This part carries a servo on a gearhead's iron housing and centres the two shafts. Heights z run toward the motor.
- Housing: face at z 168 with a 70 H7 seat, 4.5 mm deep; six M5 threads, 12 mm deep, on 40 mm radius at 31°, 121°, 149°, 211°, 301° and 329°.
- Servo: 130 mm square, 110 mm pilot up to 11 mm long, four M8 on a 145 mm circle, shaft up to 58 mm long. The shaft must clear a screw head at z 149.3.
- A 45 mm clamp ring turns at z 175 to 193. Its screw is reached from the side, 17.5 mm off the axis at z 184, through a hole closed by an M10 × 1 plug.
- A cable bore nearby allows no more than 67 mm from the axis on one side.
- 22.7 N m in a stop.
- Low mass; 1,000 a year.

The longest shaft sets the height: 149.3 + 58 = 207.3, so the motor's face is at z 208. That makes a block 40 mm tall, and 6061-T6 keeps it about 2 kg lighter than iron. It is turned on both faces from a slug, then milled to the servo's 130 mm square, which stays 2 mm inside the cable bore's limit. The corners are left at the turned 164 mm.

A spigot, 69.98 mm by 4 mm, centres it in the housing, and a 110 mm pilot, 11.5 mm deep, centres the motor. A depth of 11 mm would leave nothing to spare under the longest servo pilot, also 11 mm, which could touch the floor and hold the motor off its face; the recess (`MOTOR_PILOT_DEPTH`) clears it by 0.5 mm. The 66 mm opening between them clears the clamp ring by 10.5 mm.

The six M5 screws sit in 9 mm counterbores below the pilot's floor, clear of the motor. Tightened to 6 N m, about 6 kN each, they hold 6 × 6 × 0.12 × 40 = 170 N m by friction, over seven times the stop's 22.7 N m. More would sink the heads: each bears on about 27 mm², so 6 kN already presses the aluminium with 220 MPa, and it yields at 240 MPa. The side hole lines up with the clamp screw, and its plug seats 3.5 mm below the side.

CAD program (CadQuery, mm):

```python
"""Motor flange."""

from math import cos, radians, sin, tan
import cadquery as cq

LEAD, BREAK = 0.5, 0.3  # lead-in chamfer, broken edge
PILOT_PLAY = 0.02  # off a pilot that centres an axis: h6 or h7 in H7
PITCH = {3: 0.5, 4: 0.7, 5: 0.8, 6: 1, 8: 1.25, 10: 1.5}
TAP_DRILL = {3: 2.5, 4: 3.3, 5: 4.2, 6: 5, 8: 6.8, 10: 8.5}
CLEAR = {4: 4.5, 5: 5.5, 6: 6.6, 8: 9, 10: 11}
DRILL_POINT = 140
PLUG_D = 10
PLUG_PITCH = 1
INPUT_BOSS_Z, MOTOR_Z = 168, 208
PLUG_SPOT_D = 15
SPIGOT_D, SPIGOT_H = 70, 4  # the motor flange's spigot, h6, in a seat bored with the input bearing's
MOTOR_SQUARE, MOTOR_CORNER_D, MOTOR_PILOT_D, MOTOR_PILOT_DEPTH = 130, 164, 110, 11.5  # the longest servo pilot, 11, stays 0.5 off the floor
MOTOR_BOLT_R, MOTOR_THREAD, MOTOR_OPENING_D = 72.5, 18, 66  # four M8
FLANGE_SCREW_R = 40
FLANGE_SCREW_ANGLES = (31, 121, 149, 211, 301, 329)
FLANGE_HEAD_D, FLANGE_SCREW_Z = 9, 189
COLLET_Z1 = 193
CLAMP_W = 18
CLAMP_SCREW_X = 17.5
CLAMP_Z = COLLET_Z1 - CLAMP_W / 2
ACCESS_SINK, ACCESS_THREAD = 3.5, 11  # for the plug over the clamp screw


def polar(r, angle):
    return (r * cos(radians(angle)), r * sin(radians(angle)))


def ring_of(r, angles):
    return [polar(r, a) for a in angles]


def evenly(count, start=0):
    return [start + 360 * k / count for k in range(count)]


def hole(steps, point=False):
    """The room of a stepped hole that goes down from z = 0, from its corners; it may end in a drill's point."""
    r, z = steps[-1]
    tip = z - r / tan(radians(DRILL_POINT / 2)) if point else z
    return (
        cq.Workplane("XZ")
        .polyline([(0, steps[0][1]), *steps, (0, tip)])
        .close()
        .revolve(360, (0, 0, 0), (0, 1, 0))
    )


def mouth(d, lead=LEAD):
    return [(d / 2 + lead, 0), (d / 2, -lead)]


def drilled_depth(size, thread):
    return thread + 2 * PITCH[size]


def tapped(size, thread):
    """A blind tapped hole: the thread at its major diameter, and the tap drill below it."""
    core = TAP_DRILL[size] / 2
    return hole([*mouth(size), (size / 2, -thread), (core, -thread), (core, -drilled_depth(size, thread))], point=True)


SPIGOT_R, SPIGOT_Z = (SPIGOT_D - PILOT_PLAY) / 2, INPUT_BOSS_Z - SPIGOT_H
PILOT_FLOOR_Z = MOTOR_Z - MOTOR_PILOT_DEPTH
MOTOR_BOLT_ANGLES = evenly(4, 45)

base = cq.Workplane("XY", origin=(0, 0, INPUT_BOSS_Z))
turned = base.circle(MOTOR_CORNER_D / 2).extrude(MOTOR_Z - INPUT_BOSS_Z).edges("%CIRCLE").chamfer(LEAD)
# the sides' edges are broken like the turned corners
square = base.rect(MOTOR_SQUARE, MOTOR_SQUARE).extrude(MOTOR_Z - INPUT_BOSS_Z).edges("#Z").chamfer(LEAD)
spigot = (
    cq.Workplane("XY", origin=(0, 0, SPIGOT_Z))
    .circle(SPIGOT_R)
    .extrude(SPIGOT_H)
    .faces("<Z")
    .edges()
    .chamfer(LEAD)
)

opening_r = MOTOR_OPENING_D / 2
bore = hole([
    *mouth(MOTOR_PILOT_D),
    (MOTOR_PILOT_D / 2, -MOTOR_PILOT_DEPTH),
    (opening_r + LEAD, -MOTOR_PILOT_DEPTH),
    (opening_r, -MOTOR_PILOT_DEPTH - LEAD),
    (opening_r, SPIGOT_Z + BREAK - MOTOR_Z),
    (opening_r + BREAK, SPIGOT_Z - MOTOR_Z),
])
flange = turned.intersect(square).union(spigot).cut(bore.translate((0, 0, MOTOR_Z)))

motor_bolt = tapped(8, MOTOR_THREAD)
for x, y in ring_of(MOTOR_BOLT_R, MOTOR_BOLT_ANGLES):
    flange = flange.cut(motor_bolt.translate((x, y, MOTOR_Z)))

flange_screw = hole([
    *mouth(FLANGE_HEAD_D, BREAK),
    (FLANGE_HEAD_D / 2, FLANGE_SCREW_Z - PILOT_FLOOR_Z),
    (CLEAR[5] / 2, FLANGE_SCREW_Z - PILOT_FLOOR_Z),
    (CLEAR[5] / 2, INPUT_BOSS_Z - PILOT_FLOOR_Z),
])
for x, y in ring_of(FLANGE_SCREW_R, FLANGE_SCREW_ANGLES):
    flange = flange.cut(flange_screw.translate((x, y, PILOT_FLOOR_Z)))

# for the key that closes the clamp
plug_core = (PLUG_D - PLUG_PITCH) / 2
access = hole([
    *mouth(PLUG_SPOT_D, BREAK),
    (PLUG_SPOT_D / 2, -ACCESS_SINK),
    (PLUG_D / 2, -ACCESS_SINK),
    (PLUG_D / 2, -ACCESS_SINK - ACCESS_THREAD),
    (plug_core, -ACCESS_SINK - ACCESS_THREAD),
    (plug_core, CLAMP_SCREW_X - MOTOR_SQUARE / 2),
])
flange = flange.cut(
    access.rotate((0, 0, 0), (1, 0, 0), -90).translate((CLAMP_SCREW_X, MOTOR_SQUARE / 2, CLAMP_Z))
)

result = flange
```
